Each of the four handle legs on a drive tray swings through 93° on one of these pivots, so 80,000 are needed a year. From the outer face of the tray's wall outward come a 0.7 mm gap, filled by a squeezed wave washer, and then the leg, 1.5 mm thick with a 4.2 mm hole. The wall is 1.0 mm thick with a 3.1 mm hole, and 3 mm is free behind it. The pivot takes 29 N across its axis when the loaded tray is lifted, and it must keep the washer squeezed without clamping the leg.

The washer's squeeze depends on one length, so I build that length into a shoulder: 2.2 mm, for the leg and its gap. The shoulder is 4.0 mm thick and seats on the wall, so setting the rivet cannot pinch the leg.

A 3.0 mm tail goes through the wall and is upset to a head 4.6 mm wide and 0.8 mm high, well inside the 3 mm behind. The outer head is 8 mm wide and covers the leg's hole by 1.9 mm all round.

The 29 N acts 1.45 mm from the wall. That bends the tail with 42 N·mm, or 16 MPa, so soft C10C wire is strong enough, and it heads and upsets without cracking. The piece is cold headed and zinc plated.

The part in CadQuery (millimetres):

```python
"""Handle rivet."""

import cadquery as cq

T = 1
HANDLE_T = 1.5
LEG_GAP = 0.7  # squeezes a wave washer, which keeps the handle where it is put
PIVOT_D, TAIL_D = 4.2, 3
SHOULDER_D = PIVOT_D - 0.2

result = (
    cq.Workplane("XY", origin=(0, 0, -1.2 - HANDLE_T - LEG_GAP))
    .circle(8 / 2)
    .extrude(1.2)
    .faces(">Z")
    .workplane()
    .circle(SHOULDER_D / 2)
    .extrude(HANDLE_T + LEG_GAP)
    .faces(">Z")
    .workplane()
    .circle(TAIL_D / 2)
    .extrude(T)
    .faces(">Z")
    .workplane()
    .circle(4.6 / 2)
    .extrude(0.8)
    .faces("<Z")
    .edges()
    .fillet(0.4)
    .faces(">Z")
    .edges()
    .fillet(0.3)
)
```
